We need a lid for the middle of a motion platform's base, 30 a year. Under it lie fanless power supplies, 2 kW in all, that depend on natural air flow. Take the lid's centre and top face as datum.

The lid drops into an octagonal recess, 486 mm over the axis sides, 466 mm over the diagonals at its floor and 3 mm deep, and must end flush with the deck. The recess has a ledge 17 mm wide with M4 nuts at radius 234.5 mm on the four axes and 224.5 mm on the four diagonals.

A cable cone, 178 mm across its base, stands on the centre. It has M5 threads at radius 76 mm, at 30°, 150°, 210° and 330°. A tube 77 mm across hangs from the cone through the lid. The lid must be earthed by an M4 stud at (58, 0), out of sight under the cone.

The recess is 3 mm deep and the lid must be flush, so it is 3 mm sheet. I cut it from 5052-H32 by laser, with 0.3 mm of gap on each side. Eight M4 screws are countersunk; their heads take 2.2 mm of the thickness and end level with the deck.

A 100 mm hole at the centre passes the 77 mm tube with 11.5 mm all round, and leaves metal for the earth stud at 58 mm. The cone's four screws come up from below through 5.5 mm holes.

For the supplies' air there are four fields of 80 round holes of 5 mm, 16 along by 5 across at 7 mm pitch. That is 4 × 80 × 19.6 mm², about 6300 mm² in all. They lie at 181 mm from the centre in x and 203 mm in y, well outside the cone's 89 mm radius, so that nothing covers them.

Four plain slots of 100 × 16 mm would give the same area, but mains terminals lie under the lid, and a 12 mm finger or a dropped screw passes a 16 mm slot. A 5 mm hole stops the finger, and catches the head of any screw from M3 up. Each field, 110 × 33 mm, stays clear of cone and ledge.

CAD program (build123d, mm):

```python
"""Centre cover. Its underside lies on z = 0, its top face on z = 3."""

import math
from collections import namedtuple
from build123d import *

CLEAR = {3: 3.4, 4: 4.5, 5: 5.5, 6: 6.6, 8: 9, 10: 10.5}
SUNK_HEAD = 2.24  # ISO 10642 head, in thread diameters
COVER = (243, 233)
COVER_T = 3
COVER_HOLE = 100
LEDGE = 17
COVER_EARTH = (58, 0)
VENT_D, VENT_PITCH, VENT_HOLES = 5, 7, (5, 16)  # fields of small holes, across and along: they keep fingers and screws off the mains
VENT_X, VENT_Y = 181, 203
CONE_SCREW_R = 76
Arc = namedtuple("Arc", "r z radius")  # reached by an arc; a positive radius turns clockwise


def sin(a):
    return math.sin(math.radians(a))


def cos(a):
    return math.cos(math.radians(a))


def polar(r, angles):
    return [(r * cos(a), r * sin(a)) for a in angles]


def turned_by(point, a):
    return point[0] * cos(a) - point[1] * sin(a), point[0] * sin(a) + point[1] * cos(a)


def broken(profile):
    """A half section of (r, z), (r, z, chamfer) and Arc, with its chamfers worked in."""
    out = []
    for k, p in enumerate(profile):
        if isinstance(p, Arc) or len(p) == 2:
            out.append(p if isinstance(p, Arc) else Arc(*p, 0))
            continue
        for q in (profile[k - 1], profile[(k + 1) % len(profile)]):
            share = p[2] / math.dist(p[:2], q[:2])
            out.append(Arc(p[0] + (q[0] - p[0]) * share, p[1] + (q[1] - p[1]) * share, 0))
    return out


def half_section(profile):
    points = broken(profile)
    with BuildSketch(Plane.XZ) as section:
        with BuildLine():
            for a, b in zip(points, points[1:] + points[:1]):
                RadiusArc(a[:2], b[:2], b.radius) if b.radius else Line(a[:2], b[:2])
        make_face()
    return section.sketch


def octagon(size, grow=0):
    side, diagonal = size[0] + grow, size[1] + grow
    corner = diagonal * math.sqrt(2) - side
    return [turned_by((side, y), a) for a in (0, 90, 180, 270) for y in (-corner, corner)]


def rounded(points, radius, plane=Plane.XY):
    with BuildSketch(plane) as outline:
        Polygon(*points, align=None)
        fillet(outline.vertices(), radius)
    return outline.sketch


def sunk(d, depth):
    """A clearance hole into -z, countersunk for ISO 10642."""
    head, shank = SUNK_HEAD * d / 2, CLEAR[d] / 2
    with BuildPart() as hole:
        revolve(half_section([(0, 0), (head, 0), (shank, shank - head), (shank, -depth), (0, -depth)]), Axis.Z)
    return hole.part


COVER_SCREWS = polar(COVER[0] - LEDGE / 2, range(0, 360, 90)) + polar(COVER[1] - LEDGE / 2, range(45, 360, 90))
CONE_SCREWS = polar(CONE_SCREW_R, (30, 150, 210, 330))

with BuildPart() as cover:
    with BuildSketch():
        add(rounded(octagon(COVER, -0.3), 3))
        Circle(COVER_HOLE / 2, mode=Mode.SUBTRACT)
        for reach, start in ((VENT_X, 0), (VENT_Y, 90)):
            with PolarLocations(reach, 2, start):
                with GridLocations(VENT_PITCH, VENT_PITCH, *VENT_HOLES):
                    Circle(VENT_D / 2, mode=Mode.SUBTRACT)
        for d, holes in ((4, [COVER_EARTH]), (CLEAR[5], CONE_SCREWS)):
            with Locations(*holes):
                Circle(d / 2, mode=Mode.SUBTRACT)
    extrude(amount=COVER_T)
    with Locations(*[(*p, COVER_T) for p in COVER_SCREWS]):
        add(sunk(4, COVER_T), mode=Mode.SUBTRACT)

result = cover.part
```
